This body holds coolant (1 bar, tested at 2) and carries the pump of a processor cooler, 3,000 a year. From the centre of the mounting plate's top, z up and y rearward, it passes the plate's 55.6 x 77.6 mm window and seals with a 2 mm O-ring on copper at z -5; M2 screws rise at x 0, ±14.3, y ±44.8 and x ±30.8, y 0, ±24, and a housing of 71.6 x 81.6 mm with 1.8 mm walls, both end walls notched 39 mm wide up to z 4.5, clamps its rim by M2.5 screws at (±32.3, ±37.3). At (0, -8) it holds a 3 x 26 mm shaft from z 4.2, a 32 mm impeller reaching z 11.2, a 16 mm magnet and bush reaching z 24.5, and a dry stator (bore 19.3, outside 40, stack from z 16.8, with a notch 2 mm wide and 1.25 mm deep at +x); it also takes a partition with its top at z 5.7 and screws at (±20.2, ±22), a board at z 28 on (±20, -29) and (0, 19) with an 8 mm hole at (0, -8), two swivelling stems (10.8 mm journal, 8 mm spigot, two 2 mm rings) at x ±12.5, z 17, entering at y 32.5, and their retainer at y 34.2.

One moulding in PPS-GF40 replaces many joints that could leak. The mould parts under the flange, and one slide forms both sockets.

- **Main seal:** the skirt ends 0.1 mm above the copper, so the mounting plate alone sets the height. The groove leaves 1.5 mm for the 2 mm cord, a squeeze of 25%.
- **Can:** a 17.2 mm bore with a 1 mm wall separates rotor and stator. It clears the stator by about 0.1 mm. The shaft is moulded 5.2 mm into its end, with a groove that the melt fills.
- **Volute:** its radius grows from 17 to 20 mm round the impeller.
- **Screws:** the M2 holes are 3 mm wide and 6 mm deep for brass inserts, in bosses outside the wet room. The end bosses stand on cored ledges, which avoids thick plastic.
- **Stator:** three seats set its height, and a 2 mm key takes its torque.
- **Sockets:** 11 mm bores squeeze the stems' rings by 25%.

The model, in build123d:

```python
"""Pump body."""

from math import cos, radians, sin
from build123d import *

DRAFT, CORE_DRAFT, ROOT_R = 1, 0.6, 0.8
ON_BASE = (Align.CENTER, Align.CENTER, Align.MIN)
HANGING = (Align.CENTER, Align.CENTER, Align.MAX)
PLATE_T = 5
WINDOW_PLAY = 0.4  # round the body's skirt
BOX_W = 71.6
BOX_L = 81.6
BOX_CHAMFER = 2.1
FLANGE_T, FLANGE_INSET = 1.5, 0.5
CORNER_INSET = 3.5
CORNERS = [(i * (BOX_W / 2 - CORNER_INSET), j * (BOX_L / 2 - CORNER_INSET)) for i, j in ((-1, -1), (1, -1), (1, 1), (-1, 1))]
CLEAR_D = 2.9
BASE_SCREW_D = 2
FIN_H = 3.5
PAD_T = 3
PAD_SQUEEZE = 0.7
PAD_Z = FIN_H - PLATE_T
GROOVE_W = 2.6
GLAND_H = 1.5
SKIRT_GAP = 0.1  # the skirt stays off the copper: the faced mounting plate is the joint's only stop
LEDGE_W, LEDGE_Y, LEDGE_H, LEDGE_R = 38, 48.7, 4, 1.2
BOSS_D, BOSS_H, BOSS_Y, BOSS_PITCH = 7.2, 7.5, 44.8, 14.3
RIB_W, RIB_H = 3, 5.5
WALL, SKIRT, CORE_Y, CORE_L, TIE_W, TIE_H = 2, 4.4, 43, 7.5, 3, 7
ROOM_W = 46
ROOM_L = 68
ROOM_R = 4
INSERT_D = 3
INSERT_DEPTH = 6
SIDE_PITCH, SIDE_BOSS_D = 24, 2 * INSERT_D
SIDE_X = ROOM_W / 2 + SKIRT + WINDOW_PLAY + 1.5 * BASE_SCREW_D  # clear of the mounting plate's window
END_SCREWS = [(i * BOSS_PITCH, j * BOSS_Y) for j in (-1, 1) for i in (-1, 0, 1)]
SIDE_SCREWS = [(i * SIDE_X, j * SIDE_PITCH) for i in (-1, 1) for j in (-1, 0, 1)]
BASE_SCREWS = END_SCREWS + SIDE_SCREWS
POSTS, POST_D = [(-20, -29), (20, -29), (0, 19)], 5
TAPPING_PITCH = 0.8
TAPPING_CLEAR = 2.4
TAPPING_PILOT = 1.9
TAPPING_BOSS_D = 6
TAPPING_DEPTH = 6
PARTITION_T = 3
BEAD_H = 1.9
SPIDER_H = 4
STUD_X = 20.2
STUD_Y = 22
PARTITION_SCREWS = [(i * STUD_X, j * STUD_Y) for j in (-1, 1) for i in (-1, 1)]
PARTITION_Z = PAD_Z + PAD_T - PAD_SQUEEZE + BEAD_H
CEILING = PARTITION_Z + PARTITION_T
PUMP_Y = -8
TONGUE_R, THROAT_W, THROAT_ANGLE, TONGUE_ANGLE, DUCT_L = 17, 3, 15, 25, 23
VOLUTE_H, CAN_D, CAN_H, CAN_WALL, CAN_CAP = 6.3, 17.2, 13, 1, 1.5
SHAFT_D = 3
SHAFT_L = 26
SHAFT_CHAMFER = 0.5
SHAFT_SEAT = 3
SHAFT_BOSS_D = 6.5
TIP_PLAY = 0.5
ANCHOR_W = 1.2
ANCHOR_DEPTH = 0.3
SHAFT_ANCHORS = [23.5]
KEY_W = 2
STATOR_D = 40
STATOR_H = 11
STACK_H = 6
YOKE_W = 2.5
COIL_GAP = 0.3
THRUST_Z = PARTITION_Z + SPIDER_H
SHAFT_Z = THRUST_Z - SHAFT_SEAT + TIP_PLAY
ROOF = CEILING + VOLUTE_H
CAN_TOP = ROOF + CAN_H
DECK = ROOF + WALL
STATOR_Z = DECK + COIL_GAP
STACK_Z = STATOR_Z + (STATOR_H - STACK_H) / 2
BOARD_Z = 28
PORT_X = 12.5
PORT_Z = 17
MOUTH_Y = 32.5
STOP_T = 1.5
END_PLAY = 0.1
SOCKET_D, SPIGOT_D, SWIVEL_PLAY, LEAD_IN_D, TIP_GAP = 11, 8, 0.2, 12.6, 0.5
JOURNAL_L = 3.5
GLAND_L = 5.2
STEM_L = 11
TOWER_Y, RISER_W, RISER_TOP, CHANNEL_END, SEAT_Z, SEAT_STEP = 13.5, 6, 19.5, 30, 9, 0.5
RETAINER_PILOT_DEPTH = 7.8
RETAINER_Y = MOUTH_Y + STOP_T + 2 * END_PLAY


def polar(radius, angle):
    return radius * cos(radians(angle)), radius * sin(radians(angle))


def box_outline(inset=0):
    with BuildSketch() as outline:
        Rectangle(BOX_W - 2 * inset, BOX_L - 2 * inset)
        chamfer(outline.vertices(), BOX_CHAMFER)
    return outline.sketch


def room_outline(grow=0):
    with BuildSketch() as outline:
        RectangleRounded(ROOM_W + 2 * grow, ROOM_L + 2 * grow, ROOM_R + grow)
    return outline.sketch


def volute_outline():
    """Two half circles that widen from the tongue to the throat, and the duct to the outlet."""
    shift, outer = THROAT_W / 4, TONGUE_R + THROAT_W
    x, y = polar(TONGUE_R + shift, TONGUE_ANGLE)
    with BuildSketch() as outline:
        with BuildLine():
            CenterArc((-shift, 0), TONGUE_R + shift, TONGUE_ANGLE, 180 - TONGUE_ANGLE)
            CenterArc((shift, 0), outer - shift, 180, 180)
            Polyline((outer, 0), (outer, DUCT_L), (TONGUE_R, DUCT_L), (TONGUE_R, y), (x - shift, y))
        make_face()
    return Pos(0, PUMP_Y) * Rot(0, 0, THROAT_ANGLE) * outline.sketch


def anchored_rod(diameter, length, anchors):
    """The outside of an insert, with the ring grooves that hold it in the moulding."""
    with BuildPart() as rod:
        with BuildSketch(Plane.XZ):
            Rectangle(diameter / 2, length, align=(Align.MIN, Align.MIN))
            with Locations([(diameter / 2, z) for z in anchors]):
                Rectangle(2 * ANCHOR_DEPTH, ANCHOR_W, mode=Mode.SUBTRACT)
        revolve()
    return rod.part


def tapping_pilot(depth):
    """The hole for a thread-cutting screw, with a lead-in one pitch deep."""
    with BuildPart() as pilot:
        Cylinder(TAPPING_PILOT / 2, depth, align=HANGING)
        Cone(TAPPING_PILOT / 2, TAPPING_CLEAR / 2, TAPPING_PITCH, align=HANGING)
    return pilot.part


def make_shaft():
    with BuildPart() as shaft:
        add(anchored_rod(SHAFT_D, SHAFT_L, SHAFT_ANCHORS))
        chamfer(shaft.edges().sort_by(Axis.Z)[0], SHAFT_CHAMFER)
    return shaft.part


tower_w, tower_top = SOCKET_D + 2 * WALL, PORT_Z + SOCKET_D / 2 + WALL
rear, ports = MOUTH_Y + SEAT_STEP, [(-PORT_X, 0), (PORT_X, 0)]
from_rear, from_front = (Align.CENTER, Align.MAX), (Align.CENTER, Align.MIN)
rib_start = BOSS_Y - BOSS_D / 2
with BuildPart() as ledge:
    with BuildSketch():
        with Locations((0, LEDGE_Y)):
            RectangleRounded(LEDGE_W, LEDGE_Y - ROOM_L / 2, LEDGE_R, align=from_rear)
    extrude(amount=LEDGE_H, taper=DRAFT)
    with BuildSketch():
        with Locations((0, BOSS_Y)), GridLocations(BOSS_PITCH, 0, 3, 1):
            Circle(BOSS_D / 2)
    extrude(amount=BOSS_H, taper=DRAFT)
    with BuildSketch():
        with Locations((0, rib_start)), GridLocations(BOSS_PITCH, 0, 2, 1):
            Rectangle(RIB_W, BOSS_D, align=from_front)
    extrude(amount=RIB_H, taper=DRAFT)
with BuildPart() as tower:
    with BuildSketch(Plane.XY.offset(CEILING)):
        with Locations((0, rear)):
            Rectangle(tower_w + 0.5, rear - TOWER_Y, align=from_rear)
    extrude(amount=tower_top - CEILING, taper=DRAFT)
    fillet(tower.edges().group_by(Axis.Z)[-1].filter_by(Axis.Y), SOCKET_D / 2 + 1)
with BuildPart() as body:
    extrude(box_outline(FLANGE_INSET), FLANGE_T)
    extrude(room_outline(SKIRT), SKIRT_GAP - PLATE_T, taper=DRAFT)
    extrude(room_outline(WALL), CEILING + WALL, taper=DRAFT)
    with PolarLocations(0, 2):
        add(ledge.part)
    with BuildSketch():  # the ledges are cored out under their ribs
        with GridLocations(BOSS_PITCH, 2 * CORE_Y, 2, 2):
            RectangleRounded(BOSS_PITCH - BOSS_D, CORE_L, 1)
    extrude(amount=LEDGE_H - WALL, taper=DRAFT, mode=Mode.SUBTRACT)
    with BuildSketch():  # side bosses, tied to the wall by ribs
        with Locations(SIDE_SCREWS):
            Circle(SIDE_BOSS_D / 2)
    extrude(amount=BOSS_H, taper=DRAFT)
    with BuildSketch():
        with GridLocations(0, SIDE_PITCH, 1, 3):
            Rectangle(2 * SIDE_X, TIE_W)
    extrude(amount=TIE_H, taper=DRAFT)
    with BuildSketch(Plane.XY.offset(CEILING)):  # pump casing, and bosses for the partition's screws
        add(volute_outline())
        offset(amount=WALL + 1)
        with Locations(PARTITION_SCREWS):
            Circle(TAPPING_BOSS_D / 2 + 1)
        offset(amount=-1)  # rounds the nooks
    extrude(amount=DECK - CEILING, taper=DRAFT)
    with BuildSketch(Plane.XY.offset(ROOF)):  # can between wet rotor and dry stator
        with Locations((0, PUMP_Y)):
            Circle(CAN_D / 2 + CAN_WALL)
    extrude(amount=CAN_TOP + CAN_CAP - ROOF, taper=CORE_DRAFT)
    with BuildSketch(Plane.XY.offset(CAN_TOP)):
        with Locations((0, PUMP_Y)):
            Circle(SHAFT_BOSS_D / 2)
    extrude(amount=SHAFT_Z + SHAFT_L + CAN_CAP - CAN_TOP, taper=DRAFT)
    with Locations(ports):
        add(tower.part)
    with BuildSketch(Plane.XY.offset(CEILING)):  # boss for the retainer's screw
        with Locations((0, RETAINER_Y + SEAT_STEP)):
            Rectangle(TAPPING_BOSS_D, RETAINER_PILOT_DEPTH + WALL, align=from_rear)
    extrude(amount=PORT_Z + TAPPING_BOSS_D / 2 - CEILING, taper=DRAFT)
    with BuildSketch(Plane.XY.offset(CEILING)):
        with Locations(POSTS):
            Circle(POST_D / 2)
    extrude(amount=BOARD_Z - CEILING, taper=CORE_DRAFT)
    for level in (CEILING + WALL, DECK):  # roots of the posts and the can
        fillet([e for e in body.edges().filter_by_position(Axis.Z, level - 0.01, level + 0.01) if e.is_closed], ROOT_R)
    with BuildSketch(Plane.XY.offset(DECK)):  # three seats under the stator's yoke
        with Locations((0, PUMP_Y)), PolarLocations(STATOR_D / 2 - YOKE_W, 3):
            Rectangle(2 * KEY_W, KEY_W)
    extrude(amount=STACK_Z - DECK, taper=DRAFT)
    with BuildSketch(Plane.XY.offset(DECK)):  # key that sets its angle and takes its torque
        with Locations((STATOR_D / 2, PUMP_Y)):
            Rectangle(KEY_W, KEY_W)
    extrude(amount=STACK_Z + STACK_H / 2 - DECK, taper=DRAFT)

    # Wet side
    with BuildSketch(Plane.XY.offset(-PLATE_T)):
        add(room_outline())
    extrude(amount=PLATE_T + CEILING, taper=DRAFT, mode=Mode.SUBTRACT)
    with BuildSketch(Plane.XY.offset(-PLATE_T)):
        add(room_outline((SKIRT + GROOVE_W) / 2))
        add(room_outline((SKIRT - GROOVE_W) / 2), mode=Mode.SUBTRACT)
    extrude(amount=GLAND_H, mode=Mode.SUBTRACT)
    with BuildSketch(Plane.XY.offset(CEILING)):
        add(volute_outline())
    extrude(amount=ROOF - CEILING, taper=DRAFT, mode=Mode.SUBTRACT)
    with BuildSketch(Plane.XY.offset(ROOF)):
        with Locations((0, PUMP_Y)):
            Circle(CAN_D / 2)
    extrude(amount=CAN_TOP - ROOF, taper=CORE_DRAFT, mode=Mode.SUBTRACT)
    with Locations((0, PUMP_Y, SHAFT_Z)):
        add(make_shaft(), mode=Mode.SUBTRACT)
    for end, top, radius in ((CHANNEL_END, PORT_Z - tower_w / 2, RISER_W / 2 - 0.1), (MOUTH_Y - STEM_L + TIP_GAP, RISER_TOP, 1)):  # channels and risers
        with BuildSketch(Plane.XY.offset(CEILING)):
            with Locations((0, TOWER_Y + WALL)), Locations(ports):
                RectangleRounded(RISER_W, end - TOWER_Y - WALL, radius, align=from_front)
        extrude(amount=top - CEILING, taper=DRAFT, mode=Mode.SUBTRACT)

    # Seats of the elbows and the retainer, sockets and screw holes
    with Locations((-PORT_X, MOUTH_Y, SEAT_Z), (PORT_X, MOUTH_Y, SEAT_Z), (0, RETAINER_Y, SEAT_Z)):
        Box(tower_w + 1, 2 * SEAT_STEP, tower_top, align=(Align.CENTER, Align.MIN, Align.MIN), mode=Mode.SUBTRACT)
    with Locations(Plane((0, MOUTH_Y, PORT_Z), x_dir=(1, 0, 0), z_dir=(0, 1, 0))), Locations(ports):
        CounterSinkHole(SOCKET_D / 2, LEAD_IN_D / 2, JOURNAL_L + GLAND_L, 50)
        Hole((SPIGOT_D + SWIVEL_PLAY) / 2, STEM_L + TIP_GAP)
    with Locations(BASE_SCREWS):
        Cylinder(INSERT_D / 2, INSERT_DEPTH, align=ON_BASE, mode=Mode.SUBTRACT)
    with Locations(CORNERS):
        Hole(CLEAR_D / 2, FLANGE_T)
    with Locations(Plane((0, RETAINER_Y, PORT_Z), x_dir=(1, 0, 0), z_dir=(0, 1, 0))):
        add(tapping_pilot(RETAINER_PILOT_DEPTH), mode=Mode.SUBTRACT)
    with Locations((0, 0, BOARD_Z)), Locations(POSTS):
        add(tapping_pilot(TAPPING_DEPTH), mode=Mode.SUBTRACT)
    with Locations((0, 0, CEILING)), Locations(PARTITION_SCREWS):
        add(tapping_pilot(TAPPING_DEPTH), rotation=(180, 0, 0), mode=Mode.SUBTRACT)

result = body.part
```
